In each bogie of a heavy cart an upright lift cylinder also holds the wheels in line. Its rod hangs from a steel plate; the barrel slides on it by 150 mm. Eighty a year.

Datum is the joint face, in a recess of 180 mm diameter and 5 deep under the plate. There the plate is 25 mm thick, with eight 17.5 mm holes on a 140 circle and a 25 mm hole in the middle for a G3/8 hose fitting with a 12 mm stud.

The piston's floor lies 295 mm below. Above it is a 90 mm bore, 46 deep; eight M12 screws come up through the floor on a 64 circle, 19 mm beyond it. The barrel's guide bush has a 100 mm bore, and its gland rises to 34 mm below datum.

Oil at up to 155 bar must reach the piston's underside through the rod. The rod carries up to 102 kN of weight; braking adds 24 kN at floor level, 594 mm below datum at full lift.

Bending decides this part. At the joint it is 24 kN x 594 mm = 14.3 kNm. Rod and flange are therefore one piece of 42CrMo4, with no weld or thread at the neck. The neck, 25 mm lower, sees 139 MPa on the 100 mm diameter, plus 13 from the weight, and an 8 mm fillet eases the corner.

The flange fills the 180 mm recess and is 25 mm thick, which leaves 9 mm to the gland. Eight M16 threads take about 100 kN of preload each, so the joint opens only at 800 kN x 180 / 8 = 18 kNm.

Below, a spigot 47 mm long enters the 46 mm bore, so the rod's end seats on the floor and not on its shoulder. A groove holds an O-ring there. A 15.25 mm bore carries the oil and ends in the G3/8 port. It is that thread's tapping size: a 15.5 mm bore would be 0.1 mm too wide, as the minor diameter may be 15.395 mm at most.

It is turned from both ends and drilled; the sliding surface is ground and hard-chromed.

The part in OpenSCAD (millimetres):

```openscad
/* Piston rod. In one piece with the flange that takes the wheels' side load into the steel plate; the oil comes down its middle.
Z = 0 is the lower end, on the piston's floor; the datum is the flange's top, at Z = 295. */

$fn = 192;

SEAT_RING_Z = 530;
FACING = 3;
RING_H = 55;
TABLE_T = 30;
RING_Z = SEAT_RING_Z + FACING - RING_H;
TABLE_TOP = RING_Z + FACING;
TABLE_Z = TABLE_TOP - TABLE_T;
RECESS = 5;
ROD_D = 100;
PISTON_Z = 102;
PISTON_FLOOR = 59;
ROD_Z = PISTON_Z + PISTON_FLOOR;
ROD_L = TABLE_Z + RECESS - ROD_Z;
PISTON_SPIGOT = 90;
SPIGOT_L = 47;
PISTON_PCD = 64;
PISTON_SCREWS = 8;
O_RING_GROOVE = [85.2, 32, 36.15];  // diameter, from, to
ROD_FLANGE_D = 180;
ROD_FLANGE_T = 25;
ROD_NECK_R = 8;
OIL_WAY = 15.25;  // the tapping size of G3/8, as the bore runs through the port
G38 = 16.662;
GLAND_PCD = 140;
GLAND_SCREWS = 8;
PORT_DEPTH = 16;
PISTON_THREAD = [22, 27];  // depth of the thread, of the tap drill
TAP_DRILL = 10.2;  // M12

ROD_FIT = ROD_D - 0.08;  // f7 once it is chromed
SPIGOT_FIT = PISTON_SPIGOT - 0.05;
ROD_FLANGE_FIT = ROD_FLANGE_D - 0.12;
ROD_NECK = ROD_L - ROD_FLANGE_T;

END_CHAMFER = 1.5;
FLANGE_CHAMFER = 1;
OIL_CHAMFER = 0.6;
eps = 0.01;


module bolt_circle(diameter, count, start = 0) {
    for (k = [0 : count - 1])
        rotate([0, 0, start + 360 * k / count])
            translate([diameter / 2, 0, 0])
                children();
}


// Half the section of the rod about Z
module half_section() {
    spigot = SPIGOT_FIT / 2;
    groove = O_RING_GROOVE[0] / 2;
    shank = ROD_FIT / 2;
    flange = ROD_FLANGE_FIT / 2;

    polygon(concat(
        [
            [0, 0],
            [spigot - END_CHAMFER, 0],
            [spigot, END_CHAMFER],
            [spigot, O_RING_GROOVE[1]],
            [groove, O_RING_GROOVE[1]],
            [groove, O_RING_GROOVE[2]],
            [spigot, O_RING_GROOVE[2]],
            [spigot, SPIGOT_L],
            [shank - END_CHAMFER, SPIGOT_L],
            [shank, SPIGOT_L + END_CHAMFER]
        ],
        // the neck's fillet, under the flange
        [for (i = [0 : 24])
            let (a = 180 - 90 * i / 24)
            [shank + ROD_NECK_R * (1 + cos(a)), ROD_NECK - ROD_NECK_R * (1 - sin(a))]],
        [
            [flange - FLANGE_CHAMFER, ROD_NECK],
            [flange, ROD_NECK + FLANGE_CHAMFER],
            [flange, ROD_L - FLANGE_CHAMFER],
            [flange - FLANGE_CHAMFER, ROD_L],
            [0, ROD_L]
        ]
    ));
}


module oil_way() {
    translate([0, 0, -eps])
        cylinder(d = OIL_WAY, h = ROD_L + 2 * eps);
    translate([0, 0, -eps])
        cylinder(r1 = OIL_WAY / 2 + OIL_CHAMFER + eps, r2 = OIL_WAY / 2, h = OIL_CHAMFER + eps);
    translate([0, 0, ROD_L - PORT_DEPTH])
        cylinder(d = G38, h = PORT_DEPTH + eps);
}


difference() {
    rotate_extrude()
        half_section();

    oil_way();

    // in line: a key reaches the gland's screws through the rod's flange
    bolt_circle(GLAND_PCD, GLAND_SCREWS, 22.5)
        translate([0, 0, ROD_NECK - eps])
            cylinder(d = 16, h = ROD_FLANGE_T + 2 * eps);

    bolt_circle(PISTON_PCD, PISTON_SCREWS)
        translate([0, 0, -eps]) {
            cylinder(d = 12, h = PISTON_THREAD[0] + eps);
            cylinder(d = TAP_DRILL, h = PISTON_THREAD[1] + eps);
        }
}
```
